The dust box of a robot vacuum is pulled out and carried to the bin. This part keeps the dust from falling out of its inlet on the way.
- Heights are from the floor under the robot, widths from the box's centre plane, in mm.
- The inlet is in the box's front wall: 66 wide, from 27 to 39 high, corners R3. The wall is 2 thick and may have holes above the inlet.
- The part lies on the inside of the wall. The rim above starts at 47.2 and must stay free.
- In front of the wall, a foam gasket of the robot presses round the inlet. It leaves 68.8 free in width, from 25.6 to 44.4 high; what stands out of the wall must stay inside that.
- Air flows inward, drawn by the robot's blower with 7,500 Pa at most, and by the station's fan with up to 20,000 Pa while it empties the box. The part must swing out of its way by about 60 degrees and close by itself when the air stops.
- Fluff, hair and grit pass it. Owners rinse the box.
- One per robot, 30,000 robots a year.

Air must open this flap with little loss and nothing should wear at a hinge, so the flap is its own hinge: a silicone sheet, 0.8 mm thick, held only along its top edge. It bends above the opening and hangs back over it when the blower stops.

It laps the opening by 2 mm at both sides and below, so it can't be blown out through it while the box is carried. Its top edge ends at 44.8 mm, clear of the rim.

Three studs, at the middle and 24 mm to each side, hold it 3.3 mm above the opening. Their barbs are pulled through 2.6 mm holes in the wall, so the flap needs no glue that rinsing could loosen. A bare nose would enter its hole by less than 1 mm before it jams, and the wall is 2 mm thick, so nothing would come out in front to pull on. Each nose therefore has a tail 2 mm thick and 12 mm long. With the nose at its hole, 10 mm of the tail stands out in front; it is cut off at the nose once the barb is through. In front, the barbs reach up to 44.35 mm, just inside the robot's gasket, whose foam gives if they touch it. Sheet and studs are pressed and cured together, and the soft barbs strip from the steel.

The part in CadQuery (millimetres):

```python
"""Inlet flap. It keeps the dirt in while the bin is carried.
Drawn lying flat: x is the width, y the height from the floor, and z = 0 the inside of the wall, which the studs go up through."""

import cadquery as cq

WALL = 2
BIN_INLET = (33, 27, 39)
STUD_D = 2.6
STUD_TAIL = (2, 12)  # thickness, length; cut off at the nose once the barb is through
INLET_STUDS = (-24, 0, 24)
INLET_STUD_Z = 42.3


def stud(at, z, wall):
    """A rubber stud from z up, whose barb is pulled through a wall by its tail."""
    r, far = STUD_D / 2 + 0.15, z + wall
    tail_r, end = STUD_TAIL[0] / 2, far + 3 + STUD_TAIL[1]
    return (
        cq.Workplane("XZ", origin=(*at, 0))
        .polyline([(0, z), (r, z), (r, far), (r + 0.6, far), (r + 0.6, far + 0.6), (tail_r, far + 3), (tail_r, end), (0, end)])
        .close()
        .revolve(360, (0, 0), (0, 1))
    )


FLAP_LAP = 2
INLET_FLAP_T = 0.8

half, z0, _ = BIN_INLET
bottom, top = z0 - FLAP_LAP, INLET_STUD_Z + 2.5

result = (
    cq.Workplane("XY")
    .center(0, (bottom + top) / 2)
    .rect(2 * (half + FLAP_LAP), top - bottom)
    .extrude(-INLET_FLAP_T)
    .edges("|Z")
    .fillet(2)
)
for x in INLET_STUDS:
    result = result.union(stud((x, INLET_STUD_Z), 0, WALL))
```
